- Job: lead six wires out of a metal box under an outboard's cowl, and hold back liquid epoxy while the box is filled and cures.
- Datum: the box's open rim, z = 0, and the centre of the opening, y = 0.
- Opening: a notch from the rim, 28 wide narrowing to 27 at its closed end, z = 10.5, with R1.5 corners. The seal slides in from the rim.
- Wall: 1.7 thick at the rim, 2.4 at z = 10.5. Flat outside over 35 x 17.
- Inside: a bay 33.6 wide at the rim and 32.4 at its floor, z = 12.7. A circuit board starts 4.8 behind the wall's inner face at the rim.
- Wires: six, 2.35 over smooth insulation, in a row at 4 pitch, z = 4.5.
- Nothing may stand above the rim.
- Oil mist, salt water; the wall may reach 115 °C.
- 20,000 a year.

Liquid epoxy finds any gap, so the rubber is squeezed on the wires and on both faces of the wall. The holes are 2.0 mm for 2.35 mm wires. The groove is 0.5 mm narrower than the wall, so both flanges press on it.

The outer flange is 31.5 x 16 mm and the inner one 31.5 x 12.7 mm, filling the bay to its floor. Both overlap the notch by 1.75 mm a side at the rim. The groove runs round three sides only, so the piece slides in from the rim and ends flush with it.

Nitrile rubber stands the oil. 115 °C is near the top of its range and will harden it in time; by then the cured resin behind it carries the seal, which a heat-ageing test must confirm.

It is pressed in a mould that opens along the wires, with core pins for the holes, and stripped off the rib that forms the groove.

CAD program (build123d, mm):

```python
"""Grommet."""

from functools import cache
from math import radians, tan
from build123d import *

RMS_AMPS = 11.2
WIDTH, LENGTH, HEIGHT, CORNER_R = 58.2, 68, 25, 4
PARTING, DECK_LOW, DECK_TOP = 12, 11, 13
FIN_PITCH, FIN_ROOT, LONG_FIN, SHORT_FIN, END_FIN, END_FIN_TOP = 7, 2.2, 67.8, 38.5, 63.5, 23.8
FIN_L = [END_FIN, *2 * [LONG_FIN], *2 * [SHORT_FIN], *3 * [LONG_FIN], END_FIN]
FIN_X = [FIN_PITCH * (i - len(FIN_L) // 2) for i in range(len(FIN_L))]
FIN_DRAFT, FIN_END_DRAFT, RIB_DRAFT, RIB_END_DRAFT = 1.5, 4.5, 2.3, 6.5
SHOULDER_R, TIP_R, ROOT_R, EDGE_R, POCKET_R = 1.5, 0.6, 0.6, 0.5, 0.8
HUMP_TOP, HUMP_W, BAY_HUMP_W, HUMP_R = 16.5, 29.6, 38.6, 1
BOLT_SPACING = 54
BOLTS = [(-FIN_PITCH / 2, side * BOLT_SPACING / 2) for side in (1, -1)]
BOSS_D, SEAT_D, RECESS = 13, 12.4, 0.2
POSTS = [(FIN_X[1], 20.8, 5.5), (FIN_X[4], 16.4, 5), (FIN_X[7], 16.6, 5.5)]  # for the ejectors: x, y, diameter
WALL, WELL_L, WELL_W, WELL_R = 1.5, 54.6, 25.2, 1.3
BAY_W, BAY_END, BAY_RUNOUT = 33.6, -15.5, -10.5
LAND_X, LAND_W, LAND_H, NOTCH_W = -29.3, 36, 17.5, 28
FLOOR, WELL_DRAFT, NOTCH_H, LEDGE_X, LEDGE_Y = 12.7, 2.6, 10.5, -22.6, 12.1
REST_D, REST_Z, RESTS = 5, 8, [(-19, 16.5), (27, 7)]  # carry the control board, on both sides of the well
GROMMET_W, GROMMET_H, GROMMET_FRONT, GROMMET_BACK, GROMMET_R = 31.5, 16, -31, -25, 1.5
LEAD_PITCH, LEAD_Z = 4, 4.5
LEAD_GRIP, WALL_GRIP = 0.35, 0.5  # squeeze of the holes on the leads, and of the two flanges on the wall
LEAD_D = 2.35
LEADS = {"TACH": 0.02, "SENSE": 0.02, "BAT": RMS_AMPS, "GND": RMS_AMPS, "AC1": RMS_AMPS, "AC2": RMS_AMPS}  # amps
LEAD_Y = {net: LEAD_PITCH * ((len(LEADS) - 1) / 2 - i) for i, net in enumerate(LEADS)}
UP = (Align.CENTER, Align.CENTER, Align.MIN)
STANDING = (Align.CENTER, Align.MIN)


def sides(part):
    return part.faces().filter_by(Plane.XY, reverse=True)


def both_sides(half):
    return [(x, -y) for x, y in half] + half[::-1]


def well_plan(wall=0):
    """Corners of the well at its rim, widened by wall; its ends lie in the outer ribs."""
    return both_sides([(-WELL_L / 2 - wall / 3, BAY_W / 2 + wall), (BAY_END + wall, BAY_W / 2 + wall),
                       (BAY_RUNOUT + wall / 3, WELL_W / 2 + wall), (WELL_L / 2 + wall / 3, WELL_W / 2 + wall)])


@cache
def fin(length):
    with BuildPart() as blade:
        Box(FIN_ROOT, length, (END_FIN_TOP if length == END_FIN else HEIGHT) - PARTING, align=UP)
        draft(blade.faces().filter_by(Plane.YZ), Plane.XY, FIN_DRAFT)
        draft(blade.faces().filter_by(Plane.XZ), Plane.XY, FIN_END_DRAFT)
        fillet(blade.edges().filter_by(Axis.X).group_by(Axis.Z)[-1], SHOULDER_R)
        fillet((blade.edges() - blade.edges().group_by(Axis.Z)[0]).filter_by(Axis.X, reverse=True), TIP_R)
    return blade.part


@cache
def rib(length):
    with BuildPart() as blade:
        Box(FIN_ROOT, length, PARTING, align=UP)
        draft(blade.faces().filter_by(Plane.YZ), Plane.XY.offset(PARTING), -RIB_DRAFT)
        draft(blade.faces().filter_by(Plane.XZ), Plane.XY.offset(PARTING), -RIB_END_DRAFT)
        fillet(blade.edges().group_by(Axis.Z)[1], EDGE_R)
    return blade.part


def post(d):
    with BuildPart() as cone:
        Cone(d / 2, d / 2 + PARTING * tan(radians(FIN_DRAFT)), PARTING, rotation=(0, 0, 90), align=UP)
    return cone.part


def deck_outline(angle):
    with BuildPart() as block:
        Box(WIDTH, LENGTH, 3 * HEIGHT)
        fillet(block.edges().filter_by(Axis.Z), CORNER_R)
        draft(sides(block), Plane.XY.offset(PARTING), angle)
    return block.part


def finned_side():
    """The casting above the parting: deck, hump over the well, and fins."""
    with BuildPart() as top:
        with Locations((0, 0, PARTING)):
            Box(WIDTH + FIN_PITCH, LENGTH + FIN_PITCH, DECK_TOP - PARTING, align=UP)
        for width, end in ((HUMP_W, FIN_X[-1]), (BAY_HUMP_W, FIN_X[1])):
            with BuildSketch(Plane.YZ.offset(FIN_X[0])) as hump:
                with Locations((0, DECK_TOP)):
                    Trapezoid(width, HUMP_TOP - DECK_TOP, 90 - FIN_END_DRAFT, align=STANDING)
                    Rectangle(LENGTH, DECK_TOP - PARTING, align=(Align.CENTER, Align.MAX))
                fillet(hump.vertices().filter_by(lambda corner: abs(corner.X) < BOLT_SPACING / 2), HUMP_R)
            extrude(amount=end - FIN_X[0])
        add([Pos(x, 0, PARTING) * fin(length) for x, length in zip(FIN_X, FIN_L)])
        fillet(top.edges(Select.NEW), ROOT_R)
        add(deck_outline(FIN_DRAFT), mode=Mode.INTERSECT)
    return top.part


def ribbed_side():
    """The casting below the parting: the well's walls, ejector posts, bolt bosses and ribs."""
    with BuildPart() as low:
        with BuildSketch():
            Polygon(*well_plan(WALL), align=None)
        extrude(amount=PARTING)
        draft(sides(low), Plane.XY, -RIB_DRAFT)
        add([Pos(x, side * y) * post(d) for x, y, d in POSTS for side in (1, -1)])
        fillet(low.edges(Select.NEW).filter_by_position(Axis.Z, WALL, DECK_LOW), POCKET_R)
        add([Pos(x, y) * post(BOSS_D) for x, y in BOLTS])
        add([Pos(x, 0) * rib(BOLT_SPACING if length == SHORT_FIN else length) for x, length in zip(FIN_X, FIN_L)])
        fillet(low.edges(Select.NEW).filter_by_position(Axis.Z, WALL, DECK_LOW), POCKET_R)
        with Locations((0, 0, DECK_LOW)):
            Box(WIDTH + FIN_PITCH, LENGTH + FIN_PITCH, PARTING - DECK_LOW, align=UP)
        fillet(low.edges(Select.NEW), ROOT_R)
        add(deck_outline(-RIB_DRAFT), mode=Mode.INTERSECT)
    return low.part


@cache
def well():
    """The room for the circuit; its bay is deep only where the grommet stands."""
    with BuildPart() as room:
        with BuildSketch() as plan:
            Polygon(*well_plan(), align=None)
            fillet(plan.vertices(), WELL_R)
        extrude(amount=FLOOR, taper=WELL_DRAFT)
        fillet(room.edges().group_by(Axis.Z)[-1], EDGE_R)
        with BuildSketch(Plane.XY.offset(FLOOR)):
            with GridLocations(0, 2 * LEDGE_Y + BAY_W, 1, 2):
                Rectangle(-2 * LEDGE_X, BAY_W)
        extrude(amount=DECK_LOW - FLOOR, taper=WELL_DRAFT, mode=Mode.SUBTRACT)
        with BuildSketch(Plane.XY.offset(REST_Z)):
            with Locations(*both_sides(RESTS)):
                Circle(REST_D / 2)
        extrude(amount=FLOOR - REST_Z, taper=-WELL_DRAFT, mode=Mode.SUBTRACT)
        fillet(room.edges(Select.NEW).filter_by_position(Axis.Z, REST_Z + 1, HEIGHT), EDGE_R)
    return room.part


@cache
def casting():
    """The housing without its bolt holes and the shallow recess milled into its floor."""
    with BuildPart() as body:
        add([finned_side(), ribbed_side()])
        with BuildSketch(Location((LAND_X, 0, PARTING))) as land:
            Rectangle(WALL, LAND_W, align=(Align.MIN, Align.CENTER))
        for reach in (LAND_H - PARTING, -PARTING):
            extrude(land.sketch, reach, taper=FIN_DRAFT)
        add(well(), mode=Mode.SUBTRACT)
        with BuildSketch(Plane.YZ.offset(GROMMET_FRONT)) as notch:
            Trapezoid(NOTCH_W, NOTCH_H, 90 - WELL_DRAFT, align=STANDING)
            fillet(notch.vertices().group_by(Axis.Y)[-1], GROMMET_R)
        extrude(notch.sketch, GROMMET_BACK - GROMMET_FRONT, mode=Mode.SUBTRACT)
        with BuildPart(mode=Mode.SUBTRACT):  # washer seats and ejector faces
            with Locations(*[(x, y, DECK_TOP) for x, y in BOLTS]):
                Cylinder(SEAT_D / 2, 2 * RECESS)
            for x, y, d in POSTS:
                with Locations((x, y), (x, -y)):
                    Cylinder((d + RECESS) / 2, 2 * RECESS)
    return body.part


@cache
def grommet_block():
    """Two flanges and the neck between them, as they sit in the wall's notch."""
    with BuildPart() as block:
        for x, height in ((GROMMET_FRONT, GROMMET_H), (GROMMET_BACK, FLOOR)):
            with BuildSketch(Plane.YZ.offset(x)) as flange:
                Rectangle(GROMMET_W, height, align=STANDING)
                fillet(flange.vertices().group_by(Axis.Y)[-1], GROMMET_R)
            extrude(amount=FIN_X[0] - x)
        fillet(block.faces().sort_by(Axis.X)[0].edges().sort_by(Axis.Z)[1:], EDGE_R)
        add(casting(), mode=Mode.SUBTRACT)
    return block.part


with BuildPart() as grommet:
    add([grommet_block(), Pos(-WALL_GRIP, 0) * (grommet_block() & well())])
    with Locations(*[Plane((GROMMET_BACK, y, LEAD_Z), z_dir=(1, 0, 0)) for y in LEAD_Y.values()]):
        Hole((LEAD_D - LEAD_GRIP) / 2)

result = grommet.part
```
